On a robot's elbow, a small motor turns the forearm by a belt and must be carried 45.9 mm above the forearm's axis, pointing back, with its body lying forward over the elbow housing. The housing's rear face, 50 wide and 54 high, is the datum, with M3 threads at (−20, ±21.5) and (20, −21.5); a 39.7 mm thrust bearing turns on the axis against that face, the belt wheels begin 16 mm behind it, a striker screw on the turning hub sweeps out to 26.2 mm from the axis between 7.5 and 14.5 mm behind it, and the turning forearm begins 81.6 mm ahead of it. The motor is 89 mm long behind its mounting face, its gearbox 28 mm across with a 12 mm pilot and four M3 threads on a 21 mm circle; the belt pulls with 137 N and needs 1 mm of adjustment either way. A home switch at (−2.4, −37.6), on M2 screws at (−3.6, −33) and (−1.1, −42.2), and a cable post with an M4 stud at (26, 35) also need a seat; five a year.

Bolted to a plain 5 mm plate with its face level with the housing's, the motor would reach 89 mm forward, 7.4 mm into the forearm's path. So the gearbox stands in a cup, 29 mm in bore, that sets it 10 mm back. The motor then ends 2.6 mm short of the forearm. The cup's 5 mm floor takes the motor's sunk screws and stops 1 mm before the belt wheels.

Plate and cup are milled from one piece of 6061, so the motor stays square to the belt. Three slots let the mount slide 1 mm up or down. A 43 mm opening still clears the thrust bearing at both ends of that travel. The cup, 36 mm outside, clears the striker screw by 1.8 mm, and by 0.8 mm with the mount 1 mm down. Three M3 screws at 1 kN each hold about 450 N by friction, against the belt's 137 N.

The outline reaches down in a lobe for the switch and out in an ear for the cable post.

CAD program (CadQuery, mm):

```python
"""J4 motor mount. J1 to J4 are the arm's joints, from its base to the forearm's turning.

The origin lies on the forearm's axis in the middle of the elbow housing, whose rear face is at z = -39; z points forward, y up, and x to the left as seen from behind.
"""

import math
import cadquery as cq

CAP, SUNK = "ISO4762", "ISO10642"
CLEAR = {2: 2.4, 2.2: 2.4, 2.5: 2.9, 2.9: 3.4, 3: 3.4, 4: 4.5, 5: 5.5, 6: 6.6, 8: 9, 10: 11, 12: 12.5}
HEADS = {  # across, high, key
    CAP: {2: (3.8, 2, 1.5), 2.5: (4.5, 2.5, 2), 3: (5.5, 3, 2.5), 4: (7, 4, 3), 5: (8.5, 5, 4), 6: (10, 6, 5), 8: (13, 8, 6)},
    SUNK: {3: (6.72, 1.86, 2), 4: (8.96, 2.48, 2.5), 5: (11.2, 3.1, 3), 6: (13.44, 3.72, 4)},
}
LEAD_IN = 0.5  # chamfer on seats, spigots and shaft ends


def polar(r, angle, x=0, y=0):
    return x + r * math.cos(math.radians(angle)), y + r * math.sin(math.radians(angle))


def corners(dx, dy):
    return [(i * dx / 2, j * dy / 2) for i in (-1, 1) for j in (-1, 1)]


def solve(f, low, high):
    """Where the rising function f is nought."""
    for _ in range(50):
        mid = (low + high) / 2
        low, high = (mid, high) if f(mid) < 0 else (low, mid)
    return low


def legs(wheels):
    """A band taut round wheels (x, y, r), listed anticlockwise: for each, the angle where it lands, the angle that it wraps, and the run that follows."""
    pairs = list(zip(wheels, wheels[1:] + wheels[:1]))
    leaves = [math.atan2(v - y, u - x) - math.acos((r - s) / math.hypot(u - x, v - y)) for (x, y, r), (u, v, s) in pairs]
    runs = [math.sqrt((u - x) ** 2 + (v - y) ** 2 - (r - s) ** 2) for (x, y, r), (u, v, s) in pairs]
    return [(leaves[k - 1], (leaves[k] - leaves[k - 1]) % math.tau, runs[k]) for k in range(len(wheels))]


def band_length(wheels):
    return sum(r * wrap + run for (_, _, r), (_, wrap, run) in zip(wheels, legs(wheels)))


def belt_wheels(pitch, first, second, teeth):
    """Pitch circles of two pulleys, the first at the origin and the second along +x, for a belt of so many teeth."""
    r1, r2 = (n * pitch / math.tau for n in (first, second))
    return [(0, 0, r1), (solve(lambda c: band_length([(0, 0, r1), (c, 0, r2)]) - teeth * pitch, r1 + r2, 500), 0, r2)]


XL = 5.08  # the belt's pitch
SWITCH_HOLES = 9.5
SWITCH_TIP = (9.4, 11.5)
LEVER_PUSH = 3  # how far a striker presses the lever at the end of its joint's range, of a full swing of 3.8


def switch_screws(place):
    return [(place * cq.Location((i * SWITCH_HOLES / 2, 0, 0))).toTuple()[0][:2] for i in (-1, 1)]


def switch_at(r, angle, striker):
    """A switch that lies along a radius; a striker of that diameter, coming anticlockwise on r, has pressed its lever by LEVER_PUSH at angle."""
    turn = cq.Location((0, 0, 0), (0, 0, 1), angle + 180)
    return turn * cq.Location((-r - SWITCH_TIP[0] + 1, -SWITCH_TIP[1] - striker / 2 + LEVER_PUSH, 0))


J4_RANGE = (-165, 165)
J4_MOTOR_PILOT, J4_MOTOR_CIRCLE = 12, 21
MOUNT_T = 5
J4_SIZE = (50, 54, 78)
J4_HALF = J4_SIZE[2] / 2
J4_TEETH = (28, 10, 38)
J4_WHEELS = belt_wheels(XL, *J4_TEETH)
J4_MOTOR_Y = J4_WHEELS[1][0]
J4_SET_BACK, J4_BOSS = 10, (36, 29)  # the gearbox stands in a cup of its mount, so that the motor ends behind the forearm; the cup's outside and bore
J4_MOUNT_Y = -52
J4_MOUNT_Z = -J4_HALF - MOUNT_T
J4_MOUNT_HOLE = 43
J4_ADJUST = 2
J4_MOUNT_SCREW_D, J4_MOUNT_SCREWS = 3, corners(40, 43)[:3]
J4_MOTOR_SCREW_D = 3
J4_STRIKER_D = 4
J4_SWITCH = cq.Location((0, 0, J4_MOUNT_Z), (1, 0, 0), 180) * switch_at(27.3, J4_RANGE[1] - 90, HEADS[CAP][J4_STRIKER_D][0])
J4_SWITCH_SCREW_D, J4_SWITCH_SCREWS = 2, switch_screws(J4_SWITCH)
ELBOW_POST_AT, EAR_R = (26, 35), 6  # a standoff on an ear of the mount carries the loom's clip
ELBOW_CLIP_SCREW_D = 4


def seat(point, d, depth):
    """A bore for a bearing, spigot or shaft, with its lead-in."""
    profile = [(0, 0), (d / 2 + LEAD_IN, 0), (d / 2, -LEAD_IN), (d / 2, -depth), (0, -depth)]
    return cq.Workplane("XZ", origin=point).polyline(profile).close().revolve(360, (0, 0), (0, 1))


def band(plane, wheels):
    """The outline round circles (x, y, r), listed anticlockwise."""
    rims = [[polar(r, math.degrees(lands + f * wrap), x, y) for f in (0, 0.5, 1)] for (x, y, r), (lands, wrap, _) in zip(wheels, legs(wheels))]
    outline = plane.moveTo(*rims[0][0]).threePointArc(*rims[0][1:])
    for start, middle, end in rims[1:]:
        outline = outline.lineTo(*start).threePointArc(middle, end)
    return outline.close()


half = J4_SIZE[0] / 2
slot = CLEAR[J4_MOUNT_SCREW_D]
mount = (
    band(
        cq.Workplane("XY", origin=(0, 0, J4_MOUNT_Z)),
        [(0, J4_MOTOR_Y, J4_BOSS[0] / 2), (4 - half, 23, 4), (4 - half, -23, 4), (-4, J4_MOUNT_Y + 10, 10), (half - 4, -23, 4), (*ELBOW_POST_AT, EAR_R)],
    )
    .pushPoints([(0, 0)])
    .circle(J4_MOUNT_HOLE / 2)
    .pushPoints([ELBOW_POST_AT])
    .circle(ELBOW_CLIP_SCREW_D / 2)
    .pushPoints(J4_MOUNT_SCREWS)
    .slot2D(J4_ADJUST + slot, slot, 90)
    .pushPoints(J4_SWITCH_SCREWS)
    .circle(J4_SWITCH_SCREW_D / 2)
    .extrude(MOUNT_T)
)
boss = cq.Workplane("XY", origin=(0, J4_MOTOR_Y, J4_MOUNT_Z)).circle(J4_BOSS[0] / 2).extrude(-J4_SET_BACK)
mount = (
    mount.union(boss)
    .cut(seat((0, J4_MOTOR_Y, -J4_HALF), J4_BOSS[1], J4_SET_BACK))
    .cut(seat((0, J4_MOTOR_Y, -J4_HALF - J4_SET_BACK), J4_MOTOR_PILOT, MOUNT_T))
    .faces("<Z")
    .workplane(origin=(0, J4_MOTOR_Y, 0))
    .polarArray(J4_MOTOR_CIRCLE / 2, 45, 360, 4)
    .cskHole(CLEAR[J4_MOTOR_SCREW_D], HEADS[SUNK][J4_MOTOR_SCREW_D][0], 90, depth=MOUNT_T + 0.5)
)

result = mount
```
